This is the elbow housing of a robot arm; it also encloses belts and shafts. Origin on the elbow axis (y); x forward, z up; mm.

- Elbow reducer: y −140, 260 register, twelve M12 on a 184 circle.
- Elbow motor: y 50, 180 spigot, four M12 on 215.
- Wrist tube: x 350, z −55, 190 spigot, sixteen M10 on 236.
- Three wrist motors: x −250, z 97, −55, −207; 110 spigots, four M8 on 145. The outer two shift ±3 in z for belt tension.
- Shaft bearing 62 × 12: x −172, z −55.
- Valve plate: (230, 130, −45), two M8, 120 apart.
- End buffers: 95 kN on a 218 lever, y −156; they meet the part at radius 235, 19° either side of a line 72° forward of upright.
- Cable clamps on top, M8: (250, −30), (−90, 20).
- Tail bearing plate of the A5 tube, the middle one of the nested shafts: 110 × 11, in the middle motor's seat, x −246 to −235.
- Two jack blocks, which draw the motors' belts taut: x −250, z 17 and −127, two M5 each, at y ±16.
- Earth lead: M6 at (−250, 50, 21).
- Mastering gauge, a cartridge on the link arm below the elbow: its sprung pin finds a notch in the stop lug's face, in an 8 mm reamed hole, 8 deep, at (198, −183, 64).
- Spare M8 holes on the +y side: (−30, 114, −176), (−130, 105, −176).

Load: 150 kg, up to 1,640 ahead of the elbow. Splashes. 1,000 a year. Low weight matters.

Seats on four sides of a closed hollow suit a casting. A356 in T6 keeps it light, and at 1,000 a year a sand pattern with cores is affordable.

The body is an 11 mm shell. At the rear it is 152 mm wide and 458 mm high, for the row of motors, and it becomes nearly round, 232 mm across, at the front. There the load bends it with 1,470 N × 1.32 m over about 403,000 mm³, or 4.8 MPa.

One milled face carries all three motors. The outer seats are 116 mm wide for 110 mm spigots, which gives the 3 mm of shift each way. The core is held through the motor openings and the front. An inner wall carries the shaft bearing.

A solid lug takes the buffers at both ends of travel. The reducer's M12 threads are 33 mm long, because aluminium needs the depth. Cast ears, 24 mm square, hold the part down for machining from five sides.

The model, in FreeCAD:

```python
"""Forearm."""

import math
import FreeCAD as App
import Part
from FreeCAD import Vector

ARM_DROP = 55
LIMITS = {"A1": (-185, 185), "A2": (-56, 90), "A3": (-209, 65), "A4": (-350, 350), "A5": (-125, 125), "A6": (-350, 350)}
X, Y, Z = Vector(1, 0, 0), Vector(0, 1, 0), Vector(0, 0, 1)
STOCK = 3  # on the cast faces that are machined
LEAD_IN = 0.5
PRESS = 0.01  # how much ground shafts are over size (k5), and the seats of bearings under size (M6)
PITCH = {3: 0.5, 4: 0.7, 5: 0.8, 6: 1, 8: 1.25, 10: 1.5, 12: 1.75, 16: 2, 20: 2.5, 24: 3}
TAP_DRILL = {3: 2.5, 4: 3.3, 5: 4.2, 6: 5, 8: 6.8, 10: 8.5, 12: 10.2, 16: 14, 20: 17.5, 24: 21}
CLEAR = {3: 3.4, 4: 4.5, 5: 5.5, 6: 6.6, 8: 9, 10: 11, 12: 13.5, 16: 17.5, 20: 22, 24: 26}


def polar(radius, angle):
    return radius * math.cos(math.radians(angle)), radius * math.sin(math.radians(angle))


def evenly(count, start=0):
    return [start + 360 * k / count for k in range(count)]


def facing(at, out, x_dir=None):
    """The frame at a point whose z is out."""
    if x_dir is None:
        x_dir = Y if abs(out.x) > 0.9 else X
    return App.Placement(at, App.Rotation(x_dir, out.cross(x_dir), out, "ZXY"))


def offset(frame, distance):
    return frame * App.Placement(Vector(0, 0, distance), App.Rotation())


def ring_of(frame, radius, angles):
    return [frame.multVec(Vector(*polar(radius, a), 0)) for a in angles]


def outline(frame, corners):
    """A polygon; a third number rounds that corner."""
    bends = []
    for before, corner, after in zip(corners[-1:] + corners, corners, corners[1:] + corners[:1]):
        tip = Vector(corner[0], corner[1], 0)
        if len(corner) == 3:
            radius = corner[2]
            back = (Vector(before[0], before[1], 0) - tip).normalize()
            on = (Vector(after[0], after[1], 0) - tip).normalize()
            half = back.getAngle(on) / 2
            reach = radius / math.tan(half)
            middle = tip + (back + on).normalize() * (radius / math.sin(half) - radius)
            bend = [tip + back * reach, middle, tip + on * reach]
        else:
            bend = [tip]
        bends.append([frame.multVec(p) for p in bend])
    edges = []
    for bend, following in zip(bends, bends[1:] + bends[:1]):
        if len(bend) == 3:
            edges.append(Part.Arc(*bend).toShape())
        edges.append(Part.LineSegment(bend[-1], following[0]).toShape())
    return Part.Face(Part.Wire(edges))


def blended(x, corners):
    """A section for lofts: a polygon whose corners (y, z, reach) flow into its sides."""
    ends = []
    for before, corner, after in zip(corners[-1:] + corners, corners, corners[1:] + corners[:1]):
        tip = Vector(x, corner[0], corner[1])
        back = (Vector(x, before[0], before[1]) - tip).normalize() * corner[2]
        on = (Vector(x, after[0], after[1]) - tip).normalize() * corner[2]
        ends.append([tip + back, tip + back * 0.448, tip + on * 0.448, tip + on])
    edges = []
    for bend, following in zip(ends, ends[1:] + ends[:1]):
        curve = Part.BezierCurve()
        curve.setPoles(bend)
        edges.append(curve.toShape())
        edges.append(Part.LineSegment(bend[-1], following[0]).toShape())
    return Part.Wire(edges)


def oblong(u0, u1, v0, v1, radius):
    return [(u0, v0, radius), (u1, v0, radius), (u1, v1, radius), (u0, v1, radius)]


def prism(frame, corners, length):
    return outline(frame, corners).extrude(frame.Rotation.multVec(Z) * length)


def boss(frame, d, start, end):
    """A cylinder along the frame's z."""
    return Part.makeCylinder(d / 2, end - start, frame.multVec(Vector(0, 0, start)), frame.Rotation.multVec(Z))


def turned(profile, frame):
    """Revolves (radius, height) corners about the frame's z."""
    section = frame * App.Placement(Vector(0, 0, 0), App.Rotation(X, 90))
    return outline(section, profile).revolve(frame.Base, frame.Rotation.multVec(Z), 360)


def seat(at, out, d, height):
    """A round machined face or bore. at: the middle of its floor; out: toward the tool."""
    return turned([(0, 0), (d / 2, 0), (d / 2, height), (0, height)], facing(at, out))


def lead_in_seat(at, out, d, lead_in):
    """A seat with a chamfered mouth at the height lead_in."""
    r = d / 2
    return turned([(0, 0), (r, 0), (r, lead_in - LEAD_IN), (r + 2 * LEAD_IN, lead_in + LEAD_IN), (0, lead_in + LEAD_IN)], facing(at, out))


def pad(at, out, length, width, height):
    """A flat machined face, length along the x of facing(at, out)."""
    return prism(facing(at, out), oblong(-length / 2, length / 2, -width / 2, width / 2, 10), height)


def drilled(at, out, d, depth, tap=0, thread=0):
    """A drilled hole. at: its mouth; depth: of the full diameter; tap, thread: size and length of its thread."""
    r = d / 2
    mouth = [(r, -thread), (tap / 2, -thread), (tap / 2, 1)] if tap else [(r, 1)]
    return turned([(0, -depth - 0.3 * d), (r, -depth), *mouth, (0, 1)], facing(at, out))


def tapped(at, out, size, thread, depth=None):
    return drilled(at, out, TAP_DRILL[size], depth or thread + math.ceil(3 * PITCH[size]), size, thread)


A3_REDUCER = {"carrier": 260, "carrier_r": 92, "carrier_angles": [a + b for a in evenly(3, 60) for b in (-18, -6, 6, 18)]}
REGISTER = 5  # how deep carriers and motor spigots sit in their seats
ELBOW_MOTOR = {"spigot": 180, "circle": 215, "screw": 12}
WRIST_MOTOR = {"spigot": 110, "circle": 145, "screw": 8, "slide": 3}  # slide: how far it can shift each way in the slots of its flange
ELBOW_FACE, ELBOW_MOTOR_Y = -140, 50
A3_DRIVE = facing(Vector(0, ELBOW_FACE, 0), -Y, -X)  # in the forearm


def motor_holes(motor, frame):
    """The tapped holes under a motor whose flange lies on the frame's xy plane."""
    out = -frame.Rotation.multVec(Z)
    return [tapped(p, out, motor["screw"], 2 * motor["screw"]) for p in ring_of(frame, motor["circle"] / 2, evenly(4, 45))]


ELBOW_BUFFER_L = 50
OVERRUN = 2  # degrees from the end of a main axis's range to its buffer
STOP_HALF = 38
STOP_FACE = STOP_HALF + ELBOW_BUFFER_L
NOTCH_D = 8

A3_LUG, A3_LUG_FACE = 72, -183  # from the forearm's top; opposite the link arm in the middle of the range
A3_EAR = facing(Vector(0, A3_LUG_FACE, 0), -Y, App.Rotation(Y, A3_LUG).multVec(X))
A3_NOTCH = drilled(A3_EAR.multVec(Vector(0, 208, 0)), -Y, NOTCH_D, 8)
ARM_REAR, ARM_FRONT, ARM_WALL = -250, 350, 11
MOTOR_PITCH = 152
ARM_ROWS = [(ARM_REAR - STOCK, 76, -284, 174, 22), (-130, 96, -256, 170, 50), (0, 108, -218, 152, 70), (160, 114, -186, 104, 92), (ARM_FRONT - 20, 116, -171, 61, 112)]
JOINT_D = 256
JOINT_R = 118
JOINT_SPIGOT = 190
JOINT_ANGLES = evenly(16, 11.25)
BULKHEAD = -172  # the rear face of the shafts' bearing
SHAFT_LINE = facing(Vector(0, 0, -ARM_DROP), X)
WRIST_MOTOR_SEATS = {axis: facing(Vector(ARM_REAR, 0, -ARM_DROP + k * MOTOR_PITCH), X) for axis, k in (("A4", 1), ("A5", -1), ("A6", 0))}
ELBOW_MOTOR_SEAT = offset(A3_DRIVE, ELBOW_FACE - ELBOW_MOTOR_Y)
ELBOW_MOTOR_HOLES = motor_holes(ELBOW_MOTOR, ELBOW_MOTOR_SEAT)
WRIST_MOTOR_HOLES = [hole for frame in WRIST_MOTOR_SEATS.values() for hole in motor_holes(WRIST_MOTOR, frame)]
JACK_AT = 72
JACK_HOLES = [tapped(Vector(ARM_REAR, y, s * JACK_AT - ARM_DROP), -X, 5, 13, depth=20) for s in (1, -1) for y in (-16, 16)]
TAIL_SEAT = 15  # the depth of the middle motor's seat, which also takes the plate of the A5 tube's tail bearing
ARM_BONDS = [tapped(Vector(ARM_REAR, 50, MOTOR_PITCH / 2 - ARM_DROP), -X, 6, 12, depth=20)]  # for the lug of an earth lead
A3_CARRIER_HOLES = [tapped(p, -Y, 12, 33) for p in ring_of(A3_DRIVE, A3_REDUCER["carrier_r"], A3_REDUCER["carrier_angles"])]
JOINT_HOLES = [tapped(p, X, 10, 23) for p in ring_of(offset(SHAFT_LINE, ARM_FRONT), JOINT_R, JOINT_ANGLES)]
VALVE_PAD = facing(Vector(230, 130, -45), Y)
VALVE_PAD_SCREWS = [(-60, 0), (60, 0)]
VALVE_PAD_HOLES = [tapped(VALVE_PAD.multVec(Vector(u, v, 0)), Y, 8, 16) for u, v in VALVE_PAD_SCREWS]
ARM_CLIPS = [(Vector(250, -30, 96), Z, 8, 16), (Vector(-90, 20, 178), Z, 8, 15)]
ARM_SPARES = [(Vector(x, y, -176), Y, 8, 10) for x, y in ((-30, 114), (-130, 105))]
ARM_CLIP_HOLES = [tapped(*hole) for hole in ARM_CLIPS]
ARM_SPARE_HOLES = [tapped(*hole) for hole in ARM_SPARES]
A3_LUG_HALF = 180 - (LIMITS["A3"][1] - LIMITS["A3"][0]) / 2 - OVERRUN  # degrees from the lug's middle to the stop block's as they meet
ARM_EAR = 24
ARM_EARS = [Vector(-200, 0, 184), Vector(-226, 0, -293), Vector(260, 0, -188)]
ARM_TIE_HOLES = [drilled(ear + out * (ARM_EAR / 2), out, CLEAR[6], ARM_EAR + 2) for out, ears in ((Y, ARM_EARS), (X, ARM_EARS[:2])) for ear in ears]
ARM_TIE_HOLES.append(drilled(Vector(233, -160, 80), X, CLEAR[6], 66))
ARM_CUTS = [
    pad(Vector(ARM_REAR, 0, -ARM_DROP), -X, 170, 480, STOCK + 1),
    *(lead_in_seat(WRIST_MOTOR_SEATS[axis].Base + X * 20, -X, WRIST_MOTOR["spigot"] + 2 * WRIST_MOTOR["slide"], 20) for axis in ("A4", "A5")),
    lead_in_seat(WRIST_MOTOR_SEATS["A6"].Base + X * TAIL_SEAT, -X, WRIST_MOTOR["spigot"], TAIL_SEAT),
    seat(Vector(BULKHEAD + 18, 0, -ARM_DROP), -X, 62 - PRESS, 18),  # the pulleys pass through it; the bearing is a push fit, and floats once the arm is warm
    seat(Vector(ARM_FRONT, 0, -ARM_DROP), X, JOINT_D + 10, STOCK + 1),
    lead_in_seat(Vector(ARM_FRONT - 10, 0, -ARM_DROP), X, JOINT_SPIGOT, 10),
    lead_in_seat(A3_DRIVE.Base, -Y, A3_REDUCER["carrier"], REGISTER),
    seat(ELBOW_MOTOR_SEAT.Base, Y, 256, STOCK + 1),
    lead_in_seat(offset(ELBOW_MOTOR_SEAT, REGISTER).Base, Y, ELBOW_MOTOR["spigot"], REGISTER),
    pad(VALVE_PAD.Base, Y, 170, 70, STOCK + 1),
    pad(Vector(213, A3_LUG_FACE, 75), -Y, 116, 200, STOCK + 1),  # the stop lug's face, which carries the notch and passes under the pin
    *JACK_HOLES, *ARM_BONDS,
    *ELBOW_MOTOR_HOLES, *WRIST_MOTOR_HOLES, *A3_CARRIER_HOLES, *JOINT_HOLES, *VALVE_PAD_HOLES, *ARM_CLIP_HOLES, *ARM_SPARE_HOLES, *ARM_TIE_HOLES, A3_NOTCH,
]


def arm_loft(wall=0):
    sections = []
    for x, half, bottom, top, corner in ARM_ROWS:
        corners = ((-1, bottom + wall), (1, bottom + wall), (1, top - wall), (-1, top - wall))
        sections.append(blended(x, [(y * (half - wall), z, corner - wall) for y, z in corners]))
    return Part.makeLoft(sections, True, False, False, 8)


def arm_room():
    """The hollow for belts and shafts, with the prints through the motor holes and the front."""
    origin = Vector(0, 0, 0)
    length = ARM_FRONT - 34 - (ARM_REAR + 18)
    room = arm_loft(ARM_WALL).common(Part.makeBox(length, 400, 700, Vector(ARM_REAR + 18, -200, -400)))
    room = room.cut([
        boss(facing(origin, Y), 280, 32, 200),
        boss(facing(origin, -Y), 220, 94, 200),
        Part.makeBox(18, 300, 100, Vector(BULKHEAD, -150, -ARM_DROP - 50)),
    ])
    prints = [
        turned([(0, -5), (28, -5), (28, 12), (37, 19), (0, 19)], offset(SHAFT_LINE, BULKHEAD)),
        boss(SHAFT_LINE, JOINT_SPIGOT - 10, ARM_FRONT - 40, ARM_FRONT + 30),
    ]
    for frame in WRIST_MOTOR_SEATS.values():
        prints.append(boss(frame, WRIST_MOTOR["spigot"] - 2 * STOCK, -30, 25))
    prints.append(boss(facing(origin, Y), 64, ELBOW_FACE - 30, ELBOW_MOTOR_Y + 20))
    for shape in prints:
        room = room.fuse(shape)
    return room.removeSplitter()


def valve_pad():
    """The cast pad, with 3 degrees of draft."""
    height = 40 + STOCK
    draft = height * math.tan(math.radians(3))
    foot = outline(offset(VALVE_PAD, -40), oblong(-80, 80, -30, 30, 14))
    top = outline(offset(VALVE_PAD, STOCK), oblong(-80 + draft, 80 - draft, -30 + draft, 30 - draft, 14 - draft))
    return Part.makeLoft([foot.OuterWire, top.OuterWire], True, True)


def cast_forearm():
    origin = Vector(0, 0, 0)
    shapes = [
        turned([(0, 60), (150, 60), (140, REGISTER - ELBOW_FACE, 4), (0, REGISTER - ELBOW_FACE)], facing(origin, -Y)),
        turned([(0, 20), (146, 20), (142, 114, 6), (0, 114)], facing(origin, Y)),
        turned([(0, ARM_FRONT - 60), (108, ARM_FRONT - 60), (JOINT_D / 2, ARM_FRONT - 36, 8), (JOINT_D / 2, ARM_FRONT + STOCK), (0, ARM_FRONT + STOCK)], SHAFT_LINE),
        valve_pad(),
    ]
    lug = offset(A3_EAR, A3_LUG_FACE + 80)
    heel, toe = (App.Rotation(Z, -A3_LUG_HALF).multVec(Vector(-STOP_FACE, r, 0)) for r in (172, 248))
    shapes += [
        prism(lug, [(-70, 110), (70, 110), (toe.x - 2, toe.y - 2, 8), (2 - toe.x, toe.y - 2, 8)], 40),
        prism(lug, [(-36, 120), (36, 120), (36, 200), (-36, 200)], 60),
        prism(offset(lug, 2), [(-heel.x, heel.y, 6), (heel.x, heel.y, 6), (toe.x, toe.y, 4), (-toe.x, toe.y, 4)], STOCK - 82 - A3_LUG_FACE),
    ]
    for at, out, *_ in ARM_CLIPS + ARM_SPARES:
        shapes.append(turned([(0, -32), (20, -32), (16, 0), (0, 0)], facing(at, out)))
    for ear in ARM_EARS:
        out = Z if ear.z > 0 else -Z
        shapes.append(prism(offset(facing(ear, out), 11), oblong(-ARM_EAR / 2, ARM_EAR / 2, -ARM_EAR / 2, ARM_EAR / 2, 4), -28))
    arm = arm_loft()
    for shape in shapes:
        arm = arm.fuse(shape)
    arm = arm.removeSplitter().cut(arm_room())
    arm = arm.cut(turned([(0, ELBOW_MOTOR_Y + STOCK), (129, ELBOW_MOTOR_Y + STOCK), (131, 130), (0, 130)], facing(origin, Y)))
    return arm.removeSplitter()


result = cast_forearm().cut(ARM_CUTS)
Part.show(result)
```
